Where two links of a robot arm meet, twelve countersunk M4 screws and a dowel lie in a round neck, 90 mm across and 11 mm long. A cover has to hide them and keep dust and fingers off. On one side the neck ends at a shoulder. On the other, at six of the nine places on a bench, the next link turns only 1 mm beyond the neck's end and must not be touched; at the other three a fixed rim, 92 mm across, follows at once. A technician should be able to take the cover off and put it back by hand, moving it aside over a drum of 98 mm diameter. The bench has nine such places, so 450 covers are needed a year.

A closed elastic ring needs no fastener and leaves no gap, so I prefer it to a split metal band with a clip. I cut it from extruded TPU hose. The hose's section already gives the ring its form, and a mould would add cost for the same shape.

The ring is 88 mm inside when free. On the 90 mm neck it is stretched by 2.3 %, which keeps it in place. To pass the 98 mm drum it has to stretch by 11 %, which TPU does by hand and recovers from.

The wall is 3 mm, so the screw heads and the dowel's hole don't show through as dents.

Its length is 11 mm, exactly the neck's. A ring 1 mm longer would close the gap and rub on the turning link; a shorter one would leave an open groove for dust. The cut must therefore be square.

The model, in OpenSCAD:

```openscad
// Large band.

$fn = 192;

BAND = 2;  // a free band's outer radius is so much over its neck's, and its inner radius so much under; once fitted, it stands out by nearly the sum
BAND_GRIP = 1;

// The socket in a link's end that takes a spigot; a band covers its radial screws and the dowel that clocks it.
neck = 90;
depth = 11;

eps = 0.01;

module ring(bore, outside, z0, z1) {
    translate([0, 0, z0])
        difference() {
            cylinder(d = outside, h = z1 - z0);
            translate([0, 0, -eps])
                cylinder(d = bore, h = z1 - z0 + 2 * eps);
        }
}

ring(neck - 2 * BAND_GRIP, neck + 2 * BAND, -depth, 0);
```
